This is the track and only cross-member of an indoor portable gantry crane; 300 are needed a year. A trolley runs on its parallel lower flange, 100 mm wide, and hangs up to 24.9 kN at midspan; under 20.5 kN the sag may be 6 mm at most, with the legs' floor contacts up to 3,030 mm apart and stiff corners between. Measured from midspan, the plates welded to its ends have their inner faces at 1,405 mm, and each end rests on a seat from 1,355 mm outward, held by two M16 bolts at 1,380 mm, 26 mm either side of the centreline, which must also locate the leg closely. Two M12 nuts with 24 mm washers lie against each end plate, 30 mm below the beam's top and 30 mm either side of centre.

Sag decides the section. An S355 wide-flange beam, 150 mm deep with 12 mm flanges and a 6 mm web, has I = 12.5 million mm⁴. It sags 20,470 × 3,030³ / (48 × 210,000 × 12.5 million) = 4.5 mm in bending, plus about 0.2 mm in shear. At 125 mm depth it would sag 6.9 mm. Stress at 24.9 kN is 114 MPa.

No standard rolled beam has this section, so it is welded from two 100 × 12 mm flanges and a 126 × 6 mm web, with continuous 5 mm fillets along both sides of the web. With 24.9 kN near one end, the beam's shear puts about 24 MPa on these welds. The welded beam is sawn square to 2,810 mm, to fit between the end plates. The four seat holes are drilled from below in a jig. They are 16.5 mm, only 0.5 mm over the bolt, so the bolts locate the leg. Each lies 25 mm from the beam's end, about 1.5 hole diameters, and its edge is almost 15 mm from the web, clear of the fillet weld. Under the 12 mm top flange, the M12 washers have 6 mm of room.

The part in FreeCAD (millimetres):

```python
"""Beam."""

import FreeCAD as App
import Part
from FreeCAD import Vector

SPAN = 2930  # between the uprights' centres
BEAM_H, BEAM_W = 150, 100  # the lower flange is the track of a trolley for 4 in wide-flange beams
WEB, FLANGE = 6, 12
UPRIGHT = 90
CAP = 100
THICK = 10
SEAT_HOLE = 16.5
SEAT_GAUGE = 52
SEAT_BOLT_OUT = 40  # from the upright's face
BEAM_L = SPAN - CAP - 2 * THICK
SEAT_BOLT_X = (SPAN - UPRIGHT) / 2 - SEAT_BOLT_OUT
SIDES = (-1, 1)
BEAM_HOLES = [(i * SEAT_BOLT_X, j * SEAT_GAUGE / 2) for i in SIDES for j in SIDES]

web = Part.makeBox(BEAM_L, WEB, BEAM_H, Vector(-BEAM_L / 2, -WEB / 2, -BEAM_H / 2))
flanges = [
    Part.makeBox(BEAM_L, BEAM_W, FLANGE, Vector(-BEAM_L / 2, -BEAM_W / 2, z))
    for z in (-BEAM_H / 2, BEAM_H / 2 - FLANGE)
]
beam = web.multiFuse(flanges).removeSplitter()

holes = [
    Part.makeCylinder(SEAT_HOLE / 2, FLANGE, Vector(x, y, -BEAM_H / 2))
    for x, y in BEAM_HOLES
]
beam = beam.cut(holes)

result = beam
Part.show(result)
```
